A water-cooled target of about 5 kg, fed with 1 kW at 13.56 MHz, must be held and centred inside an earthed steel shield, by one of these parts at each end; that is 20 a year. From the shield's end face, the target's copper ring begins 6 mm away and is 190 mm in diameter, the shield's bore is 206 mm, and an earthed land of 161 mm stands up in the middle. A live socket, 22 mm in diameter, leaves the copper sideways with its axis 26 mm from the same face; the source is tilted by 30° and runs in high vacuum beside a plasma.

Each part has two tasks, to keep the copper 6 mm off the end face and to centre it in the bore, so it is a ring with a step. The floor is 6 mm thick and carries the copper on a ledge 12.5 mm wide. A lip 4 mm high stands round the copper and fills the space to the shield.

The diameters are 205.7 mm outside and 190.3 mm inside the lip. That is 0.15 mm of play at each fit, so the target sits within 0.3 mm of centre. The tilt pushes it sideways with only 5 x 9.81 x sin 30° = 25 N.

The 165 mm bore leaves 2 mm round the earthed land. The lip ends 5 mm short of the live socket.

Ceramic insulates and gives off little gas in vacuum. A machinable grade can be turned from a cored blank, so 20 a year need no mould and no firing.

The model, in FreeCAD:

```python
"""Target insulator."""

import FreeCAD as App
import Part
from FreeCAD import Vector

TARGET_GAP = 6
BACKING_D = 190
SHIELD_BORE = 206
INSULATOR_BORE = 165
INSULATOR_LIP = 4
INSULATOR_PLAY = 0.3


def cylinder(d, start, end):
    return Part.makeCylinder(d / 2, end - start, Vector(0, 0, start))


def ring(outside, inside, length):
    return cylinder(outside, 0, length).cut(cylinder(inside, 0, length))


insulator = ring(SHIELD_BORE - INSULATOR_PLAY, INSULATOR_BORE, TARGET_GAP + INSULATOR_LIP)
insulator = insulator.cut(cylinder(BACKING_D + INSULATOR_PLAY, TARGET_GAP, TARGET_GAP + INSULATOR_LIP))

result = insulator.removeSplitter()
Part.show(result)
```
